Half of the housing round the middle sheave of a triple block; two face each other. Datum: the axle, and the middle of the bay.

- Sheave: 39 mm across, 13.2 mm wide, with a 29 mm groove root for 10 mm rope, which must not jump off.
- Steel hub: 8 mm across out to 7.1 mm from the middle, then 6.8 mm across out to 8.5 mm.
- A steel strap 17 mm wide and 1.2 mm thick lies outside, its inner face 8.54 mm from the middle. It leans inward from 33 mm above the axle. Below, it runs on past the housing and turns inward from 22 mm.
- The next bay's strap starts 9.75 mm from the middle.
- A bracket begins 35.3 mm above the axle.
- The strap and hub carry the rope's pull; the cheek takes only rubbing and knocks.
- Sun and salt water. 4,000 a year.

With no main load to carry, this is a guide and a spacer, so it is moulded in PA6-GF30.

The side plate is 2.55 mm thick and has a 20.5 mm radius. That covers the sheave by 1 mm and ends before the strap turns inward. A channel 17.4 mm wide locates the strap and runs out through the lower edge, so the strap can carry on below. The channel is 1.1 mm deep, so the strap stands 0.1 mm proud and the bays stack steel to steel, not on plastic. Under it 1.4 mm of nylon is left.

Above the sheave, a wall reaches to the bay's middle and meets the other half. It starts 28 mm from the axle, 3.5 mm above a 10 mm rope in its groove, so the rope can't climb out. It is cored to walls of about 1.6 mm, and its top is sloped to suit the strap. A ring 0.3 mm high round the hub keeps the sheave's rim off the plate.

CAD program (CadQuery, mm):

```python
"""Becket cheek."""

from math import asin, atan2, cos, degrees, hypot, radians, sin
import cadquery as cq

STRIP = 1.21
DRAFT = 1
PLAY, FIT = 0.1, 0.2  # a side; FIT where cut and moulded pieces meet
BAY = 19.5
BAY_IN = BAY / 2 - STRIP
HUB_D, HUB_END_D = 8, 6.8
SHELL_R, SHELL_IN, SHELL_OUT = 20.5, 7.1, 9.65
BRIDGE, SHOULDER, SHOULDER_HALF, SHELL_TOP, SHELL_TOP_HALF, SHELL_WALL = 28, 31.3, 9.8, 35, 6.5, 1.6
BAIL_HALF = 8.5


def polar(r, angle, centre=(0, 0)):
    return centre[0] + r * cos(radians(angle)), centre[1] + r * sin(radians(angle))


def tangent(point, r, side):
    """Where a line from the point touches the circle of radius r about the origin."""
    return polar(r, degrees(atan2(point[1], point[0])) + side * (90 - degrees(asin(r / hypot(*point)))))


def both_sides(corners):
    """The right half of an outline, (x, y) upward, closed with its mirror image."""
    return [*corners, *((-x, y) for x, y in reversed(corners))]


top = [(SHOULDER_HALF, SHOULDER), (SHELL_TOP_HALF, SHELL_TOP)]
touch = tangent(top[0], SHELL_R, -1)
bridge_half = SHOULDER_HALF + (touch[0] - SHOULDER_HALF) * (SHOULDER - BRIDGE) / (SHOULDER - touch[1])
bridge = both_sides([(bridge_half, BRIDGE), *top])

shell = (
    cq.Workplane("XY", origin=(0, 0, SHELL_IN))
    .polyline(both_sides([touch, *top]))
    .threePointArc((0, -SHELL_R), touch)
    .close()
    .extrude(SHELL_OUT - SHELL_IN)
    .faces(">Z")
    .edges()
    .fillet(1.2)
)
shell = shell.union(
    cq.Workplane("XY", origin=(0, 0, SHELL_IN)).polyline(bridge).close().extrude(-SHELL_IN, taper=DRAFT)
)
shell = shell.cut(  # cored
    cq.Workplane("XY").polyline(bridge).close().offset2D(-SHELL_WALL).extrude(SHELL_IN - 1, taper=DRAFT)
)
shell = shell.union(  # thrust ring that keeps the sheave's rim clear
    cq.Workplane("XY", origin=(0, 0, SHELL_IN))
    .circle(HUB_D / 2 + 2.3)
    .circle(HUB_D / 2 + 0.2)
    .extrude(-0.3)
)
shell = shell.cut(  # shoulder under the strap's slant
    cq.Workplane("YZ")
    .polyline([(SHOULDER - 0.2, SHELL_OUT + 0.1), (SHELL_TOP + 1, SHELL_IN - 1), (SHELL_TOP + 1, SHELL_OUT + 0.1)])
    .close()
    .extrude(SHELL_R, both=True)
)
shell = shell.cut(  # bed of the strap
    cq.Workplane("XY", origin=(0, 0, BAY_IN)).rect(2 * (BAIL_HALF + FIT), 2 * SHELL_TOP).extrude(STRIP)
)
shell = shell.cut(cq.Workplane("XY").circle(HUB_END_D / 2 + PLAY).extrude(SHELL_OUT + 1))

result = shell
```
